The crucible turret of an electron-beam evaporator turns on a hollow shaft that also carries its cooling water. Design the cap that locks turret and shaft together.

The shaft is upright, 12.7 outside, and its wall is only 1.1 thick here. The turret's hub, 24 across, surrounds it. Between heights 73 and 87 above the baseplate one half of the hub is cut away, to a flat through the shaft's axis. In that flat are two M3 threads at height 80, 9 either side of the axis. Your part replaces the missing half.

The joint must pass 1 N m, the most that the hand drive gives, and must come apart for service. It sits in high vacuum, with water at 3 bar inside the shaft. A fixed plate begins at height 90, and water pipes stand 29 from the axis; the cap turns past both.

Yearly need: 25.

A set screw would dent a 1.1 mm wall that holds water back from the vacuum. So the shaft is gripped all round, between the halved hub and this cap, by two M3 screws.

With friction of 0.15, 1 N m needs 1 / (0.15 × 0.0127) = 525 N of grip, or 262 N a screw. The cap is 3.65 thick over the bore and 12 high. Even if all the load met its middle, the stress would be 262 × 9 / (12 × 3.65² / 6) = 89 MPa, fair for 304.

The bore is reamed at 12.7 in a whole block, which is then milled away to 0.5 short of the bore's middle. This gives a true half round, and a gap that lets the screws pull on the shaft and not on the hub's flat.

At 12 high it has 1 mm free at each end of the hub's cut. It is 26 wide, enough for the 3.4 screw holes, and its corners sweep a radius of 16.4, well inside the pipes.

CAD program (build123d, mm):

```python
"""Turret clamp. The shaft's axis lies along y, with y = 0 at height 80 above the baseplate; the hub's flat is z = 0, and z points away from the hub."""

from build123d import *

X, Y, Z = Vector(1, 0, 0), Vector(0, 1, 0), Vector(0, 0, 1)
CUT = Mode.SUBTRACT
SKETCH_PLANES = {"x": (Plane.YZ, X), "y": (Plane.XZ, Y), "z": (Plane.XY, Z)}


def sketch_plane(axis, at):
    plane, way = SKETCH_PLANES[axis]
    return Plane(way * at, x_dir=plane.x_dir, z_dir=plane.z_dir)


def block(xs, ys, zs, mode=Mode.ADD):
    with Locations((min(xs), min(ys), min(zs))):
        Box(abs(xs[1] - xs[0]), abs(ys[1] - ys[0]), abs(zs[1] - zs[0]), align=Align.MIN, mode=mode)


def boss(d, start, end, at=((0, 0),), axis="z", mode=Mode.ADD):
    with BuildSketch(sketch_plane(axis, start)) as sketch:
        with Locations(*at):
            Circle(d / 2)
    extrude(sketch.sketch, end - start, dir=SKETCH_PLANES[axis][1], mode=mode)


def holes(d, start, end, at=((0, 0),), axis="z"):
    boss(d, start, end, at, axis, CUT)


TURRET_SHAFT_D = 12.7
HUB_CLAMP_H, HUB_CLAMP_T, HUB_CLAMP_GAP, HUB_CLAMP_SCREWS = 14, 10, 0.5, [(-9, 0), (9, 0)]

with BuildPart() as part:
    block((-13, 13), (1 - HUB_CLAMP_H / 2, HUB_CLAMP_H / 2 - 1), (HUB_CLAMP_GAP, HUB_CLAMP_T))
    holes(TURRET_SHAFT_D, -HUB_CLAMP_H, HUB_CLAMP_H, axis="y")
    holes(3.4, 0, HUB_CLAMP_T, HUB_CLAMP_SCREWS)

result = part.part
```
